Beside a vane vacuum pump, this box stores oil, takes the oil out of the exhaust gas and holds the mist filter. Datum: pump axis and cylinder front; X outward, Y up, Z back.

- Cylinder flange at X 74: M6 screws entering 9.5 mm at Y −57 and 53, Z 7.5 and 52.5. Gas, 20 m³/h, arrives at Y 18.5, Z 30 from an opening 36 mm high and 26 mm wide; oil is drawn off at Y −55.5, Z 30; the filter's drained oil leaves at Y 0, Z 53.
- Filter: 52 mm across, 138 mm long, with a 24.9 mm rear spigot 15 mm long. Gas enters the spigot and leaves through the wall. Changed from the front.
- Front cover: 86 x 80 mm, centred at X 129, Y 31; M6 screws at 70 x 66 mm. Its O-ring, 62 mm inside, and the spring that presses the filter rearward are centred at X 135, Y 31.
- Oil: 0.35 litre, 85 °C. Filler and sight glass G3/4, drain G1/4.
- Up to 0.5 bar inside.
- Base at Y −80; motor terminal box from Z 223; X up to 205, Y up to 100.
- Light enough for a hand-carried pump. 1,500 a year.

The rooms inside are wider than any opening, so the box is sand cast round a core, in A356 for weight. Threaded holes at front and back, shut by plugs, are where the core was held.

The sump is 62 x 188 mm. Filled 30 mm deep, to the middle of the sight glass, it holds 0.35 litre. The strainer's thread sits 11 mm above the floor, clear of sludge.

Incoming gas strikes a 4.5 mm baffle at least 37 mm above the oil, runs back along an 8.5 mm duct, turns behind a partition and enters the filter. The partition has a chamfered 25 mm socket for the spigot, and two ribs lead the filter to it. Drained oil leaves through a small boss across the duct.

Walls are 5 mm. The largest, about 127 x 188 mm, sees some 15 MPa at 0.5 bar. The front is 14 mm thick, and bosses behind it keep the cover's 12 mm threads blind.

CAD program (FreeCAD, mm):

```python
"""Oil box."""

import math
import FreeCAD as App
import Part
from FreeCAD import Vector


class Holes:
    def __init__(self, plane, places, d, depth, pitch=0, lead=0):
        self.plane, self.places, self.d, self.depth = plane, places, d, depth
        self.pitch, self.lead = pitch, lead


G14, G12, G34 = (13.157, 1.337), (20.955, 1.814), (26.441, 1.814)  # ISO 228 pipe threads: diameter, pitch
TAP_DRILLS = {G14: 11.8, G12: 19, G34: 24.5}

XY = App.Placement()
XZ = App.Placement(Vector(), App.Rotation(Vector(1, 0, 0), 90))  # faces -Y
YZ = App.Placement(Vector(), App.Rotation(Vector(0, 1, 0), Vector(0, 0, 1), Vector(1, 0, 0)))


def offset(plane, distance):
    return plane * App.Placement(Vector(0, 0, distance), App.Rotation())


def corners(dx, dy, centre=(0, 0)):
    return [(centre[0] + i * dx / 2, centre[1] + j * dy / 2) for i, j in ((-1, -1), (1, -1), (1, 1), (-1, 1))]


DRAFT, STOCK = 1, 2  # of the sand castings
GROOVE_W, GROOVE_DEPTH, CORD, THIN_DEPTH, THIN_CORD = 2.7, 1.5, 2, 1.1, 1.5  # O-rings squeezed a quarter, metal to metal
LENGTH = 60
FLANGE_X = 74
FLANGE_Y = (-66, 61)
FLANGE = offset(YZ, FLANGE_X)
FLANGE_BOLTS = corners(110, 45, (-2, LENGTH / 2))
REED_ROOM_AT = (18.5, LENGTH / 2)
RETURN_AT = (0, 53)
BOX_X, SUMP_X, BOX_PARTING, RIDGE_X = (86, 172), 158, 120, 128
BOX_Y, SHELF_Y, LEDGE_Y = (-66, 72), -9, 54
BOX_L, LEDGE_Z, BOX_R, BOX_WALL, BOX_FRONT = 208, 160, 7, 5, 14
PARTITION, SOCKET_TO, LID_BOSS_R, LID_BOSS_TO = (150, 159), 163, 7, 19
BAFFLE_X = (99.5, 104)  # the discharge strikes this wall 37 above the oil, sheds its drops and moves on at under 3 m/s
LID_AT, PLUG_AT, FILLER_AT = (129, 31), (BOX_PARTING, -37), (149, 180)
FILTER_ASIDE = (6, 0)
FILTER_AT = (LID_AT[0] + FILTER_ASIDE[0], LID_AT[1])
GUIDE, GUIDE_T, GUIDE_PITCH = [(-5, 45), (6, 70), (6, 140), (-5, 143)], 4, 28  # two ribs lead the cartridge to its socket
GLASS_AT, DRAIN_AT, BOSS_X = (-31, 120), (-54, 40), 166
LID_BOLTS = corners(70, 66)
BOX_TAPS = Holes(FLANGE, FLANGE_BOLTS, 6, 11, 1)
LID_TAPS = Holes(XY, [(LID_AT[0] + x, LID_AT[1] + y) for x, y in LID_BOLTS], 6, 12, 1)
ENTRY_RING_D, FEED_RING_D, RETURN_RING_D = 42, 15, 6
BOX_ENTRY = Holes(FLANGE, [REED_ROOM_AT], 25, 19)
STRAINER_TAP = Holes(FLANGE, [(-50, LENGTH / 2)], 10, 11)  # the oil is drawn 7 above the floor, clear of sludge and water
BOX_FEED = Holes(FLANGE, STRAINER_TAP.places, 9, 19)
FEED_RECESS = Holes(FLANGE, [(-52, LENGTH / 2)], FEED_RING_D + 2 * CORD, GROOVE_DEPTH)
BOX_RETURN = Holes(FLANGE, [RETURN_AT], 5, 34)
RETURN_RECESS = Holes(FLANGE, [RETURN_AT], RETURN_RING_D + 2 * THIN_CORD, THIN_DEPTH)
FILTER_MOUTH = Holes(XY, [FILTER_AT], 60, BOX_FRONT + 1)
FILTER_SEAT = Holes(offset(XY, PARTITION[0]), [FILTER_AT], 36, 1.5)
FILTER_SOCKET = Holes(offset(FILTER_SEAT.plane, FILTER_SEAT.depth), [FILTER_AT], 25, 13, lead=3)
PLUG_TAP = Holes(XY, [PLUG_AT], G34[0], BOX_FRONT + 4, G34[1])
REAR_TAP = Holes(offset(XY, BOX_L + 6), [PLUG_AT], G34[0], -16, G34[1])  # a core print's hole
FILLER_TAP = Holes(offset(XZ, -LEDGE_Y + 2.2), [FILLER_AT], G34[0], 16, G34[1])
FILLER_SPOT = Holes(offset(FILLER_TAP.plane, -3), [FILLER_AT], 34, 3)
GLASS_TAP = Holes(offset(YZ, BOSS_X), [GLASS_AT], G34[0], -17, G34[1])
DRAIN_TAP = Holes(GLASS_TAP.plane, [DRAIN_AT], G14[0], -17, G14[1])
GLASS_SPOT, DRAIN_SPOT = (Holes(offset(GLASS_TAP.plane, STOCK), [at], d, -STOCK) for at, d in ((GLASS_AT, 40), (DRAIN_AT, 24)))
FILTER_TO = PARTITION[0] + FILTER_SEAT.depth


def axis(plane, place, way=1):
    """The point of a place on the plane, and the direction up or down from it."""
    return plane.multVec(Vector(place[0], place[1], 0)), plane.Rotation.multVec(Vector(0, 0, math.copysign(1, way)))


def tap_drill(holes):
    """The drilling under a thread: core size, two pitches deeper."""
    d = TAP_DRILLS.get((holes.d, holes.pitch), holes.d - holes.pitch)
    return Holes(holes.plane, holes.places, d, holes.depth * (1 + 2 * holes.pitch / abs(holes.depth)))


def drill(body, *sets):
    for holes in sets:
        r, widening = holes.d / 2, holes.lead / math.sqrt(3)
        for place in holes.places:
            start = axis(holes.plane, place, holes.depth)
            body = body.cut(Part.makeCylinder(r, abs(holes.depth), *start))
            if holes.lead:
                body = body.cut(Part.makeCone(r + widening, r - widening, 2 * holes.lead, *start))
        if holes.pitch:
            body = drill(body, tap_drill(holes))
    return body


def boss(plane, place, r, height):
    """A round boss with draft, standing on the plane."""
    tip = r - height * math.sin(math.radians(DRAFT))
    return Part.makeCone(r, tip, height, *axis(plane, place))


def span(x, ys, zs, r):
    """A rounded rectangle by its limits, square to X."""
    centres = ((ys[0] + r, zs[0] + r, 180), (ys[1] - r, zs[0] + r, 270), (ys[1] - r, zs[1] - r, 0), (ys[0] + r, zs[1] - r, 90))
    arcs = []
    for y, z, start in centres:
        angles = [math.radians(start + turn) for turn in (0, 45, 90)]
        arcs.append([Vector(x, y + r * math.cos(a), z + r * math.sin(a)) for a in angles])
    edges = []
    for arc, following in zip(arcs, arcs[1:] + arcs[:1]):
        edges.append(Part.Arc(*arc).toShape())
        edges.append(Part.LineSegment(arc[2], following[0]).toShape())
    return Part.Wire(edges)


def drafted(x_from, x_to, ys, zs, r):
    """A block with rounded corners that narrows from one x to the other."""
    inset = abs(x_to - x_from) * math.tan(math.radians(DRAFT))
    end = span(x_to, (ys[0] + inset, ys[1] - inset), (zs[0] + inset, zs[1] - inset), r - inset)
    return Part.makeLoft([span(x_from, ys, zs, r), end], True, True)


def ring_groove(plane, at, d, depth, width=GROOVE_W):
    start = axis(plane, at)
    return Part.makeCylinder(d / 2 + width, depth, *start).cut(Part.makeCylinder(d / 2, depth, *start))


def box_lobe(x, ys, zs, r=BOX_R):
    """A rounded block of the oil box, drafted from the parting out to x."""
    lobe = drafted(BOX_PARTING, x, ys, zs, BOX_R + 1.5)
    return lobe.makeFillet(r, [e for e in lobe.Edges if abs(e.CenterOfMass.x - x) < 0.01])


def join(shapes):
    joined = shapes[0]
    for shape in shapes[1:]:
        joined = joined.fuse(shape).removeSplitter()
    return joined


def oil_box_outside():
    front = -2 * BOX_R
    side = offset(YZ, BOX_PARTING)
    outside = join([
        box_lobe(BOX_X[0], BOX_Y, (front, BOX_L)),
        box_lobe(RIDGE_X, (0, BOX_Y[1]), (front, BOX_L)),
        box_lobe(BOX_X[1], (0, BOX_Y[1]), (front, LEDGE_Z)),
        box_lobe(BOX_X[1], (SHELF_Y, LEDGE_Y), (front, BOX_L)),
        box_lobe(SUMP_X, (BOX_Y[0], 20), (front, BOX_L), 4),
        # pad for the cylinder's flange
        drafted(BOX_X[0] + BOX_R, FLANGE_X - STOCK, (BOX_Y[0] + 0.5, FLANGE_Y[1] + 2), (front, LENGTH + 2), 4),
        boss(side, GLASS_AT, 20, BOSS_X + STOCK - BOX_PARTING),
        boss(side, DRAIN_AT, 11.5, BOSS_X + STOCK - BOX_PARTING),
        boss(offset(REAR_TAP.plane, -9), PLUG_AT, 19, 9 + STOCK),
    ])
    # machined at the front, the flange and the rear boss
    limits = Part.makeBox(BOX_X[1] + STOCK - FLANGE_X, BOX_Y[1] - BOX_Y[0] + 2 * STOCK, REAR_TAP.plane.Base.z,
                          Vector(FLANGE_X, BOX_Y[0] - STOCK, 0))
    return outside.common(limits)


def oil_box_room():
    """Cartridge room, the duct along its baffle, the sump, and the shaft behind them in which the gas turns"""
    near, far, back = BOX_X[0] + BOX_WALL, BOX_X[1] - BOX_WALL, BOX_L - BOX_WALL - 1
    floor, shelf, top = BOX_Y[0] + BOX_WALL, SHELF_Y + BOX_WALL + 1, BOX_Y[1] - BOX_WALL - 1
    rooms = []
    for xs, ys, zs in (((BAFFLE_X[1], far), (shelf, top), (BOX_FRONT, PARTITION[0])),
                       ((near, BAFFLE_X[0]), (floor, top), (BOX_FRONT, back)),
                       ((near, SUMP_X - BOX_WALL), (floor, SHELF_Y + 1), (BOX_FRONT, back)),
                       ((near, SUMP_X - BOX_WALL), (floor, LEDGE_Y - 10), (PARTITION[1], back)),
                       ((near, far), (shelf, LEDGE_Y - 10), (PARTITION[1], back)),
                       ((near, RIDGE_X - BOX_WALL), (floor, top), (PARTITION[1], back))):
        room = Part.makeBox(xs[1] - xs[0], ys[1] - ys[0], zs[1] - zs[0], Vector(xs[0], ys[0], zs[0]))
        rooms.append(room.makeFillet(3, room.Edges))
    space = join(rooms)
    for place in LID_TAPS.places:
        space = space.cut(boss(XY, place, LID_BOSS_R, LID_BOSS_TO))  # keep the cover's threads blind
    space = space.cut(boss(FILTER_SOCKET.plane, FILTER_AT, FILTER_SEAT.d / 2, SOCKET_TO - FILTER_TO))
    space = space.cut(boss(FLANGE, RETURN_AT, 7, BAFFLE_X[0] + 1 - FLANGE_X))  # carries the oil return across the duct
    for s in (-1, 1):
        x = FILTER_AT[0] + s * GUIDE_PITCH / 2 - GUIDE_T / 2
        outline = Part.makePolygon([Vector(x, y, z) for y, z in GUIDE + GUIDE[:1]])
        space = space.cut(Part.Face(outline).extrude(Vector(GUIDE_T, 0, 0)))
    return space


part = oil_box_outside().cut(oil_box_room())
part = part.cut(ring_groove(FLANGE, REED_ROOM_AT, ENTRY_RING_D, GROOVE_DEPTH))
part = drill(part, BOX_TAPS, BOX_ENTRY, FEED_RECESS, STRAINER_TAP, BOX_FEED, RETURN_RECESS, BOX_RETURN)
part = drill(part, LID_TAPS, FILTER_MOUTH, FILTER_SEAT, FILTER_SOCKET, PLUG_TAP, REAR_TAP)
part = drill(part, FILLER_SPOT, FILLER_TAP, GLASS_SPOT, GLASS_TAP, DRAIN_SPOT, DRAIN_TAP)

result = part
Part.show(result)
```
